The rotor of a servo motor carries ten magnets in each of two rows. This sheet builds the core beneath them. All positions are from the shaft's axis.

- Shaft: seat 30.06 mm across, with one groove 5.1 mm wide whose floor is 13.1 mm from the axis.
- Magnets: inner face at radius 36.5 mm, each spanning 34° of its 36° pole. They are glued on and need locating.
- The core is 40 mm long, 20 mm for each row. One row stands 3° round from the other, to cancel cogging.
- The end rings have 5 mm holes at radius 30 mm, every 36° from the groove, where the core's ends may stand proud by 0.5 mm.
- Torque: 13.8 N m at the peak, at up to 3,000 rpm.
- One sheet should serve both rows. 1.6 million a year.

One die must give both rows, so the stagger is built into the sheet. The poles stand 1.5° off the tongue in the bore. The second stack is turned over, which puts its poles 1.5° the other way: 3° in all.

The sheet is stamped from 0.5 mm M400-50A, forty to a stack. Between magnets 2° is free, 1.27 mm at the rim. Ten ribs 1.1 mm wide and 0.8 mm high fit there and locate the magnets while the glue sets.

The 30 mm bore is pressed on 0.06 mm tight. The tongue is 5 mm wide and 1.7 mm high. If the press fit gave nothing, the tongues would see 13.8 N m / 15 mm = 920 N over 68 mm², or 14 MPa.

Five half-sheared studs at radius 30 mm hold the stack together. With the second stack turned over, studs face outward at both ends and stand in the end rings' holes.

CAD program (FreeCAD, mm):

```python
"""Rotor lamination."""

import math
import FreeCAD as App
import Part
from FreeCAD import Vector

SHEET_T = 0.5
LOCK_D, LOCK_H, LOCK_TIGHT = 2, 0.3, 0.02  # half-sheared interlocks
POLES, STAGGER = 10, 3
ROTOR_R = 36.5
ROTOR_BORE = 30
POLE_RIB_W, POLE_RIB_H = 1.1, 0.8
TONGUE_W, TONGUE_H = 5, 1.7
ROTOR_LOCK_R, ROTOR_LOCKS = 30, 5

Z = Vector(0, 0, 1)


def polar(r, angle):
    return r * math.cos(math.radians(angle)), r * math.sin(math.radians(angle))


ROTOR_LOCK_PLACES = [polar(ROTOR_LOCK_R, 360 / ROTOR_LOCKS * k) for k in range(ROTOR_LOCKS)]


def rounded_bar(x, length, width):
    """A bar of sheet thickness centred on (x, 0), its upright edges rounded."""
    bar = Part.makeBox(length, width, SHEET_T, Vector(x - length / 2, -width / 2, 0))
    upright = [e for e in bar.Edges if e.BoundBox.ZLength > SHEET_T / 2]
    return bar.makeFillet(0.3, upright)


def rotor_sheet():
    """The poles stand half the stagger off the tongue; the second stack is turned over."""
    start = 180 / POLES + STAGGER / 2
    rib = rounded_bar(ROTOR_R, 2 * POLE_RIB_H, POLE_RIB_W)
    ribs = [rib.rotated(Vector(), Z, start + 360 / POLES * k) for k in range(POLES)]
    # the disc's seam lies under the first rib
    disc = Part.makeCylinder(ROTOR_R, SHEET_T).rotated(Vector(), Z, start)
    sheet = disc.multiFuse(ribs).removeSplitter()
    sheet = sheet.cut(Part.makeCylinder(ROTOR_BORE / 2, SHEET_T))
    tongue = rounded_bar(ROTOR_BORE / 2, 2 * TONGUE_H, TONGUE_W)
    return sheet.fuse(tongue).removeSplitter()


locks = ROTOR_LOCK_PLACES

sheet = rotor_sheet()
sheet = sheet.cut([Part.makeCylinder(LOCK_D / 2, LOCK_H, Vector(x, y, 0)) for x, y in locks])
sheet = sheet.multiFuse(
    [Part.makeCylinder((LOCK_D + LOCK_TIGHT) / 2, LOCK_H, Vector(x, y, SHEET_T)) for x, y in locks]
)

result = sheet.removeSplitter()
Part.show(result)
```
